Inside the pilot of a servo motor's flange, a cover has to hold the shaft seal and clamp the front bearing's outer ring, against 433 N pushing forward. Taking the mounting face as zero and forward as positive, it sits in a 102.6 mm recess with its floor at -1.5 mm and may not stand beyond +6 mm; three M5 threads lie in that floor at radius 44.5, 120 degrees apart, each with a 6 x 1.5 mm O-ring round it in a sink 9 mm wide and 1.15 mm deep, which the cover's back closes against oil that passes the screw heads, a 2.5 mm O-ring runs round the cover between +2.8 and +6 mm in a groove of radius 53.3, and the 62 mm bearing's face is at -4 mm behind a 0.2 mm shim (picked at assembly, so that the cover clamps the ring), its outer ring reaching in to 52 mm. The seal is 28 x 45 x 7 with gear oil in front of it, a circlip and shim turn with the shaft out to radius 20 just ahead of the bearing, and 20,000 covers are needed a year.

Two jobs set the section: a 45 mm seat for the seal, and a 61.96 mm spigot that enters the bearing's housing and presses on the shim. The spigot's end is relieved inside 52 mm, so it bears over the outer ring only. The lip behind the seal stops at 42 mm, which leaves more than 1 mm round the turning circlip.

I die cast it in A380 and turn the rim, seal seat, spigot and back. The front face stays as cast. A solid disc 7.5 mm thick would be a heavy section to cast, so pockets 4 mm deep leave a 3.5 mm floor between twelve ribs, with 10 degrees of draft. The ribs widen into wedges under the three screws. Counterbores 5 mm deep put the M5 heads flush with the front and leave 2.5 mm under them.

The part in CadQuery (millimetres):

```python
"""Bearing cover."""

import math
import cadquery as cq

CLEAR = {3: 3.4, 4: 4.5, 5: 5.5, 6: 6.6}
LEAD = 0.5  # length of the rim's lead-in chamfer, along the axis
SLIP = 0.04
CAST_FILLET = 0.8
PILOT_HIGH = 6
COVER_R, COVER_SEAT = 51.2, -1.5
COVER_SCREW_R, COVER_SCREW_ANGLE, COVER_SINK_D, COVER_SINK = 44.5, 60, 10, 5
RIBS, RIB, POCKET_IN, POCKET_OUT, POCKET_DEEP, POCKET_DRAFT, POCKET_BLEND = 12, 3.4, 27, 47, 4, 10, 0.6
EJECTOR_R, EJECTOR_BOSS = 34, 3.4
SEAL_OD, SEAL_WIDE, SEAL_BACK_D = 45, 7, 42
FRONT_OD = 62
FRONT_AT = -4
SHIM = 0.2
RETAINER_BORE = 52


def slope(angle):
    return math.tan(math.radians(angle))


def cover_pockets():
    root = EJECTOR_R - 2
    tip = RIB / 2 + (COVER_R - root) * slope(33)
    wedge = [(root, RIB / 2), (root, -RIB / 2), (COVER_R, -tip), (COVER_R, tip), (root, RIB / 2)]
    screw_turns = [cq.Location((0, 0, 0), (0, 0, 1), COVER_SCREW_ANGLE + 120 * k) for k in range(3)]
    return (
        cq.Sketch()
        .circle(POCKET_OUT)
        .circle(POCKET_IN, mode="s")
        .parray(COVER_R / 2, 0, 360, RIBS)
        .rect(COVER_R, RIB, mode="s")
        .reset()
        .parray(EJECTOR_R, 0, 360, RIBS // 2)
        .circle(EJECTOR_BOSS, mode="s")
        .reset()
        .push(screw_turns)  # the ribs widen into wedges under the screws
        .polygon(wedge, mode="s")
        .reset()
        .clean()
        .vertices()
        .fillet(1.6)
        .reset()
    )


def bearing_cover_cuts():
    """What the lathe leaves (radius, z): rim and seal bore from the front, spigot and recess from behind."""
    seal, spigot, nose, floor = SEAL_OD / 2, (FRONT_OD - SLIP) / 2, FRONT_AT + SHIM, PILOT_HIGH - SEAL_WIDE
    rim = [(COVER_R - 0.3, PILOT_HIGH), (COVER_R, PILOT_HIGH - LEAD)]
    bore = [(seal + 0.3, PILOT_HIGH), (seal, PILOT_HIGH - 0.8), (seal, floor), (SEAL_BACK_D / 2, floor)]
    recess = [(RETAINER_BORE / 2, nose), (RETAINER_BORE / 2, nose + 1), (SEAL_BACK_D / 2, nose + 1)]
    behind = [(spigot - 0.3, nose), (spigot, nose + 0.3), (spigot, COVER_SEAT), (COVER_R - 0.3, COVER_SEAT), (COVER_R, COVER_SEAT + 0.3)]
    return rim, bore, recess, behind


def make_bearing_cover():
    rim, bore, recess, behind = bearing_cover_cuts()
    cover = (
        cq.Workplane("XZ")
        .polyline([*rim[::-1], *bore, *recess[::-1], *behind])
        .close()
        .revolve(360, (0, 0, 0), (0, 1, 0))
    )
    cover = (
        cover.faces(">Z")
        .workplane(origin=(0, 0, PILOT_HIGH))
        .placeSketch(cover_pockets())
        .cutBlind(-POCKET_DEEP, taper=POCKET_DRAFT)
    )
    cover = (
        cover.faces("|Z")
        .filter(lambda f: abs(f.Center().z - (PILOT_HIGH - POCKET_DEEP)) < 0.01)
        .edges()
        .fillet(CAST_FILLET)
    )
    # the pockets' rims, without the full circles of the cover's own edges
    cover = cover.faces(">Z").edges().filter(lambda e: len(e.Vertices()) == 2).fillet(POCKET_BLEND)
    return (
        cover.faces(">Z")
        .workplane(origin=(0, 0, PILOT_HIGH))
        .polarArray(COVER_SCREW_R, COVER_SCREW_ANGLE, 360, 3)
        .cboreHole(CLEAR[5], COVER_SINK_D, COVER_SINK)
    )


result = make_bearing_cover()
```
